Job: hold a gearmotor at the right height on a maze robot's floor plate. Measure outward along the axle from the motor's back end, and heights from the axle.

- Plate: its top is 10 mm below the axle, with 3.2 mm holes 5.5 mm out and 13 mm to either side.
- Motor can: 12 mm wide with round sides, flat top and bottom 10 mm apart, from 0 to 15 mm. Behind it stand a 5 mm bearing boss and the solder tags, which leave the lowest 2.5 mm free.
- Gearbox: plates 12 × 10 mm at 15 to 15.8 and 18 to 18.8 mm. Between them the lowest 2 mm is free over 6 mm of width.
- Hub: starts at 13 mm and turns round the gearbox with a 20 mm bore.
- A cap closes down onto this part at axle height.

The wheel is already on when the motor is laid in. A leaning hand gives 50 N upward at 23.5 mm; side forces reach 3 N either way. 600 a year, no tooling money.

With no money for tooling, I print it in PETG on its foot. The block is 36 mm wide and 10 mm high, which leaves 5 mm under the can. Its trough follows the can with 0.3 mm of play across the width, and chamfered edges lead the motor in. Two 3.4 mm holes meet those in the plate.

Side forces need a stop each way. A lip 1.6 mm thick and 2 mm high stands behind the motor. For the other direction a tongue reaches under the gearbox and carries a key 1.2 mm high, which stands between the two plates with 0.2 mm of play at each. Its holding face is square, and the other edge is chamfered to lead the motor on. Printed on the foot, that face stands upright and comes out clean.

The tongue stays within 8.2 mm of the axis, 1.8 mm inside the hub's bore. That is enough to lift the motor over the key with its wheel on. Only the tongue's underside needs support, and it touches nothing.

The model, in FreeCAD:

```python
"""Motor saddle. Z runs outward along the axle from the motor's back end, and Y upward from the axle; the foot faces -Y."""

import math

import FreeCAD as App
import Part
from FreeCAD import Vector

WHEEL_D = 33
AXLE_Z = WHEEL_D / 2
DECK_T = 3
LOWER_Z = 3.5
LOWER_TOP = LOWER_Z + DECK_T
POCKET_D = 20
MOTOR_W, MOTOR_H = 12, 10
GEARBOX_L = 9
MOTOR_L = 15
PLATE_T = 0.8
MIDDLE_PLATE_Z = -5.2
MOTOR_BACK = GEARBOX_L + MOTOR_L
CLAMP_L, CLAMP_W = 11, 36
CLAMP_SCREW_Y = 13
CLAMP_SIDE_PLAY, CLAMP_LEAD_IN = 0.3, 0.5
LIP_T, LIP_H = 1.6, 2
TONGUE_R = POCKET_D / 2 - 1.8  # leaves room to lift the motor off the key with its wheel on
KEY_W, KEY_H, KEY_PLAY, KEY_EDGE = 5, 1.2, 0.2, 0.4
KEY_Z = (MOTOR_L + PLATE_T + KEY_PLAY, MOTOR_BACK + MIDDLE_PLATE_Z - PLATE_T - KEY_PLAY)
CLAMP_HOLE = 3.4


foot = LOWER_TOP - AXLE_Z
can_r = (MOTOR_W + CLAMP_SIDE_PLAY) / 2
can_top = CLAMP_LEAD_IN / can_r
can_bottom = math.asin(MOTOR_H / 2 / can_r)


def can_point(side, angle):
    """Point on the can's round side, at an angle below the axle."""
    return Vector(side * can_r * math.cos(angle), -can_r * math.sin(angle), -LIP_T)


def can_side(side):
    angles = (can_top, (can_top + can_bottom) / 2, can_bottom)
    return Part.Arc(*[can_point(side, angle) for angle in angles]).toShape()


right = [
    Vector(CLAMP_W / 2, foot, -LIP_T),
    Vector(CLAMP_W / 2, -CLAMP_LEAD_IN, -LIP_T),
    Vector(CLAMP_W / 2 - CLAMP_LEAD_IN, 0, -LIP_T),
    Vector(can_r + CLAMP_LEAD_IN, 0, -LIP_T),
    can_point(1, can_top),
]
left = [Vector(-p.x, p.y, p.z) for p in reversed(right)]
outline = Part.makePolygon(left + right)
can_floor = Part.LineSegment(can_point(1, can_bottom), can_point(-1, can_bottom)).toShape()
section = Part.Wire(outline.Edges + [can_side(1), can_floor, can_side(-1)])
saddle = Part.Face(section).extrude(Vector(0, 0, CLAMP_L + LIP_T))

# the tongue reaches into the hub
tongue_l = KEY_Z[1] - CLAMP_L
tongue = Part.makeCylinder(TONGUE_R, tongue_l, Vector(0, 0, CLAMP_L)).common(
    Part.makeBox(2 * TONGUE_R, TONGUE_R, tongue_l, Vector(-TONGUE_R, -MOTOR_H / 2 - TONGUE_R, CLAMP_L))
)

# its key stands between two gearbox plates: the square face holds the motor in, the chamfer leads it on
key_bottom = -MOTOR_H / 2
key_top = key_bottom + KEY_H
key = Part.Face(Part.makePolygon([
    Vector(-KEY_W / 2, key_bottom, KEY_Z[0]),
    Vector(-KEY_W / 2, key_top, KEY_Z[0]),
    Vector(-KEY_W / 2, key_top, KEY_Z[1] - KEY_EDGE),
    Vector(-KEY_W / 2, key_top - KEY_EDGE, KEY_Z[1]),
    Vector(-KEY_W / 2, key_bottom, KEY_Z[1]),
    Vector(-KEY_W / 2, key_bottom, KEY_Z[0]),
])).extrude(Vector(KEY_W, 0, 0))

# the lip behind the motor
lip = Part.makeBox(MOTOR_W, LIP_H, LIP_T, Vector(-MOTOR_W / 2, -MOTOR_H / 2, -LIP_T))

saddle = saddle.fuse(tongue).fuse(key).fuse(lip)
for side in (1, -1):
    saddle = saddle.cut(Part.makeCylinder(
        CLAMP_HOLE / 2, -foot + 2, Vector(side * CLAMP_SCREW_Y, foot - 1, CLAMP_L / 2), Vector(0, 1, 0)
    ))

result = saddle.removeSplitter()
Part.show(result)
```
